The open end of a robot's wrist housing needs a lid that can come off for service. It also has to make room for a loop of cable.

Coordinates are from the joint's axis, x toward the housing's flat back. The housing's end is a D: a 65.5 radius on one side, a back at x 92 with 28 mm corners, 131 across. From its middle the back falls away by 1.5° to each side. The rim is 10 wide, 14 at the back, and has M3 threads, 7.5 deep, at (−60.5, 0), (0, ±60.5) and (79.3, ±53.8).

The loop is a 5 mm cable whose centre line lies 17.5 beyond the housing's end. It runs from x −48 to +66 and y −48 to +48, and it moves as the joint turns, so it mustn't catch on anything.

Expect knocks from cartons, and cardboard dust. Each robot has three such housings, two of them with the loop: 450 a year.

The loop's outer side lies 20 mm beyond the housing, so this lid has to be a shallow bowl. I mill it from 6061 plate: two sides to cut, no tooling, and walls stiff enough for knocks.

It is 27 high. The hollow is 23 deep, which leaves 3 mm over the cable. The walls are 4 mm thick and follow the housing's outline, so the joint is flush all round. A film of sealant in it keeps the dust out.

The five screws stand in bosses of 5 mm radius. At the round side and the flanks they keep 5 mm from the loop, and they run into the wall with 4.5 mm fillets, so the cable finds no corner to hang on.

The heads are sunk 7 mm. An M3 × 25 then reaches 5 mm into the housing. The outer edge is rounded 6 mm, so that it slides off a carton, and the top is dished 1 mm inside the rim.

The model, in FreeCAD:

```python
"""Wrist cover."""

import math

import FreeCAD as App
import Part
from FreeCAD import Vector

HALF, BACK, CORNER = 65.5, 92, 28
RIM = 10
COVER = 27
M = 3
CROWN = 1.5  # draft on the housings' flat backs
COVER_T, COVER_WALL, COVER_R, COVER_DISH = 3, 4, 6, 1
CLEAR = 3.4
HEAD = 5.5


def prism(face, z0, z1):
    return face.translated(Vector(0, 0, z0)).extrude(Vector(0, 0, z1 - z0))


def rod(d, z0, z1, at):
    return Part.makeCylinder(d / 2, z1 - z0, Vector(at.x, at.y, z0))


def d_section(half, back, corner):
    """Round at the front, a flat back with round corners."""
    lean = math.radians(CROWN)
    x = back - corner / math.cos(lean) - (half - corner) * math.tan(lean)
    y = half - corner

    def on_corner(angle, side):
        return Vector(x + corner * math.cos(angle), side * (y + corner * math.sin(angle)), 0)

    middle = (lean + math.pi / 2) / 2
    front_low, front_high = Vector(0, -half, 0), Vector(0, half, 0)
    side_low, side_high = Vector(x, -half, 0), Vector(x, half, 0)
    back_low, back_high = on_corner(lean, -1), on_corner(lean, 1)
    tip = Vector(back, 0, 0)
    outline = [
        Part.Arc(front_high, Vector(-half, 0, 0), front_low),
        Part.LineSegment(front_low, side_low),
        Part.Arc(side_low, on_corner(middle, -1), back_low),
        Part.LineSegment(back_low, tip),
        Part.LineSegment(tip, back_high),
        Part.Arc(back_high, on_corner(middle, 1), side_high),
        Part.LineSegment(side_high, front_high),
    ]
    return Part.Face(Part.Wire([curve.toShape() for curve in outline]))


def cover_screws():
    r = HALF - RIM / 2
    out = (CORNER - RIM / 2) * math.cos(math.pi / 4) - CORNER
    return [Vector(-r, 0, 0), Vector(0, r, 0), Vector(0, -r, 0),
            *(Vector(BACK - 1 + out, side * (HALF + out), 0) for side in (1, -1))]


def cover_section(inset):
    return d_section(HALF - inset, BACK - inset, CORNER - inset)


def cover_seat():
    """Height of the screw heads' seats in a cover."""
    return COVER - M - 4


def cover_floor():
    return COVER - COVER_DISH - COVER_T


def cover_pocket():
    """The cover's hollow, with a boss left at each screw."""
    pocket = prism(cover_section(COVER_WALL), -1, cover_floor())
    bosses = []
    for at in cover_screws():
        boss = rod(RIM, -2, cover_floor() + 1, at)
        # the cylinder's seam faces outwards, clear of the hollow
        boss.rotate(at, Vector(0, 0, 1), math.degrees(math.atan2(at.y, at.x)))
        bosses.append(boss)
    pocket = pocket.cut(bosses).Solids[0]

    def beside_boss(edge):
        c = edge.CenterOfMass
        return edge.BoundBox.ZLength > 1 and any(
            abs(math.hypot(c.x - at.x, c.y - at.y) - RIM / 2) < 0.01 for at in cover_screws())

    return pocket.makeFillet(4.5, [e for e in pocket.Edges if beside_boss(e)])


def cover():
    shell = prism(cover_section(0), 0, COVER)
    shell = shell.makeFillet(COVER_R, [e for e in shell.Edges if e.CenterOfMass.z > COVER - 0.01])
    shell = shell.cut(prism(cover_section(RIM), COVER - COVER_DISH, COVER + 1))
    shell = shell.cut(cover_pocket())
    for at in cover_screws():
        shell = shell.cut(rod(CLEAR, -1, COVER + 1, at))
        shell = shell.cut(rod(HEAD + 0.5, cover_seat(), COVER + 1, at))
    return shell


result = cover()
Part.show(result)
```
